Inside a cupboard, an upright at the middle of the back carries the rear inner corners of a shelf made in two halves. Measure from the upright's rear plane, its centre line and the cupboard floor.

- Floor below and rail above, 500 mm apart: both have 8 mm holes, 15 mm deep, 18 mm each side and 13 mm forward.
- Half shelves: underside 242 mm up, movable by 32 mm up or down. Their rear edges are 24.5 mm forward and their inner ends 5 mm from the centre line.
- Shelf pins: 5 mm shank, 9.5 mm long; collar 10 mm across and 1.5 mm thick; the shelf lies 3 mm above the pin's axis.
- Neither half may slide toward the middle, at any height, even with the other half out.
- Load: 45 N a pin, and 50 N from the rail above.
- Yearly need: 400.

Two pins and the rail above load this upright with only 140 N, so its section follows from the shelves. It is solid cherry, 60 mm wide and 22 mm deep. With the 1.5 mm collar, that leaves 1 mm before the shelf's rear edge.

A bead 8 mm wide stands 10 mm proud up the whole front. Each half meets it after 1 mm, and it overlaps the shelf's rear edge by 7.5 mm. Because the bead is part of the moulded section, it works at every shelf height and needs no extra piece.

The pin holes are 12 mm each side of the centre line, which keeps the collars 3 mm clear of the bead. Each row has three holes at 32 mm pitch, the middle one 239 mm up, and they are 11.5 mm deep for the 9.5 mm shank. Two dowel holes in each end, 22 mm deep, fix the upright and stop it from turning.

CAD program (CadQuery, mm):

```python
"""Base muntin. The upright in the middle of the back, which carries the shelves' rear pins."""

import cadquery as cq

FOOT_Z = 106
MID_Z = 628
BOARD = 22  # floors, top, rails and what stands between the doors
FLANGE_W = 60
ARRIS = 1.5
CUPBOARD_SHELF_Z = 370  # underside
BEAD_W = 8
BEAD_H = 10
PIN_D = 5
PIN_UP = 3
PIN_X = 12
PIN_PITCH = 32
DOWEL_D = 8
DOWEL_L = 35
DOWEL_IN = 14
END_HOLE = DOWEL_L - DOWEL_IN + 1
MUNTIN_DOWELS = [(-18, -13), (18, -13)]


def upright(width, depth, height, front):
    """A board standing on z = 0 with its two front arrises rounded."""
    return (
        cq.Workplane("XY", origin=(0, front, 0))
        .box(width, depth, height, centered=(True, False, False))
        .edges("|Z and <Y")
        .fillet(ARRIS)
    )


def pin_holes(height):
    """Three holes in each row for a shelf at this height."""
    return (
        cq.Workplane("XZ", origin=(0, -BOARD, 0))
        .pushPoints([(x, height - PIN_UP + k * PIN_PITCH) for x in (-PIN_X, PIN_X) for k in (-1, 0, 1)])
        .circle(PIN_D / 2)
        .extrude(-11.5)
    )


low, high = FOOT_Z + BOARD, MID_Z
muntin = upright(FLANGE_W, BOARD, high - low, -BOARD).union(
    upright(BEAD_W, BEAD_H, high - low, -BOARD - BEAD_H)
)
for z in (0, high - low - END_HOLE):
    muntin = muntin.cut(
        cq.Workplane("XY", origin=(0, 0, z)).pushPoints(MUNTIN_DOWELS).circle(DOWEL_D / 2).extrude(END_HOLE)
    )
muntin = muntin.cut(pin_holes(CUPBOARD_SHELF_Z - low))

result = muntin
```
